An air cylinder sold under our own name needs a marking that shows the brand and the pressure limit after installation.

- Place: a rounded long edge of the anodised aluminium body, 8.5 mm radius through a quarter turn, with about 3 mm of flat beyond the curve on each side.
- The body is 46 mm long, with flush end faces that bolt against machine plates.
- It should be readable from above and from the side.
- Indoor use, −10 to 60 °C, with handling by greasy hands.
- It may add no more than 0.2 mm to the body's outline.
- 20,000 a year.

To be read from two sides, the label wraps the whole quarter turn. It is self-adhesive silver PET film, which stands grease and this temperature range, cut flat on a steel-rule die and bent as it is applied.

The film is 0.1 mm thick. On an 8.5 mm radius its surface stretches by only 0.05/8.5 = 0.6 %, so it follows the curve without creasing.

The arc is 13.4 mm long. I add 1 mm at each end, so that the edges finish on the flats and not on the curve; the blank is about 15.4 mm wide. At 26 mm long it leaves 20 mm of the body free, enough to keep it well away from both end faces.

The part in CadQuery (millimetres):

```python
"""Label. A quarter turn round the lobe's centre, with a short straight tail at each end."""

import cadquery as cq

SQUARE = 77  # over the corner lobes
BOLT_PITCH = 60
LOBE_R = (SQUARE - BOLT_PITCH) / 2
LABEL_L = 26
LABEL_TAIL = 1
LABEL_T = 0.1

label = (
    cq.Workplane("XY")
    .moveTo(LABEL_TAIL, LOBE_R)
    .lineTo(0, LOBE_R)
    .tangentArcPoint((-LOBE_R, 0), relative=False)
    .lineTo(-LOBE_R, -LABEL_TAIL)
    .lineTo(-LOBE_R - LABEL_T, -LABEL_TAIL)
    .lineTo(-LOBE_R - LABEL_T, 0)
    .tangentArcPoint((0, LOBE_R + LABEL_T), relative=False)
    .lineTo(LABEL_TAIL, LOBE_R + LABEL_T)
    .close()
    .extrude(LABEL_L)
)

result = label
```
